- A patrol robot needs a place on its front for its name, serial number and ratings. This part carries that marking, which is added later.
- It lies flat on a 3 mm aluminium wall that has four M3 threads at the corners of a rectangle, 56 mm across and 52 mm high.
- From the rectangle's centre, free wall extends 65 mm up, 55 mm down and 70 mm to each side.
- It carries no load beyond its own weight. It sees sun, rain and washing, and hands brush past it.
- 60 a year.

The marking needs a flat, removable surface that lasts outdoors. I cut it by laser from 1.5 mm 5052 aluminium, the same alloy family as the wall, so the two don't corrode each other. Nothing loads it, and 1.5 mm stays flat between its screws.

The four threads set the size. With 5 mm from each hole to the edges, the plate comes to 66 × 62 mm. A 5.7 mm button head then sits 2 mm inside the edge. The holes are 3.4 mm, which gives the M3 screws some play against the tapped pattern.

The corners have a 2 mm radius and the part is tumbled, since a hand or a cloth can catch on it. The face is left blank, so every robot takes the same plate.

The part in FreeCAD (millimetres):

```python
"""Type plate."""

import FreeCAD as App
import Part
from FreeCAD import Vector

THIN = 1.5
TYPE_PLATE_SIZE = (66, 62)
TYPE_PLATE_MARGIN = 5
CLEAR = {2: 2.4, 3: 3.4, 4: 4.5, 5: 5.5, 6: 6.6, 8: 9, 10: 11}
SIDES = (1, -1)


def corners(x, y, z=0):
    return [Vector(a * x, b * y, z) for a in SIDES for b in SIDES]


TYPE_PLATE_HOLES = corners(*[size / 2 - TYPE_PLATE_MARGIN for size in TYPE_PLATE_SIZE], THIN)


def drill(shape, places, d, depth):
    """Holes that go in against each place's z."""
    return shape.cut([Part.makeCylinder(d / 2, depth, place - Vector(0, 0, depth)) for place in places])


def block(length, width, start, end, radius):
    """An upright block between two heights."""
    box = Part.makeBox(length, width, end - start, Vector(-length / 2, -width / 2, start))
    upright = [e for e in box.Edges if e.BoundBox.ZLength > (end - start) / 2]
    return box.makeFillet(radius, upright)


plate = block(*TYPE_PLATE_SIZE, 0, THIN, 2)
plate = drill(plate, TYPE_PLATE_HOLES, CLEAR[3], THIN)

result = plate
Part.show(result)
```
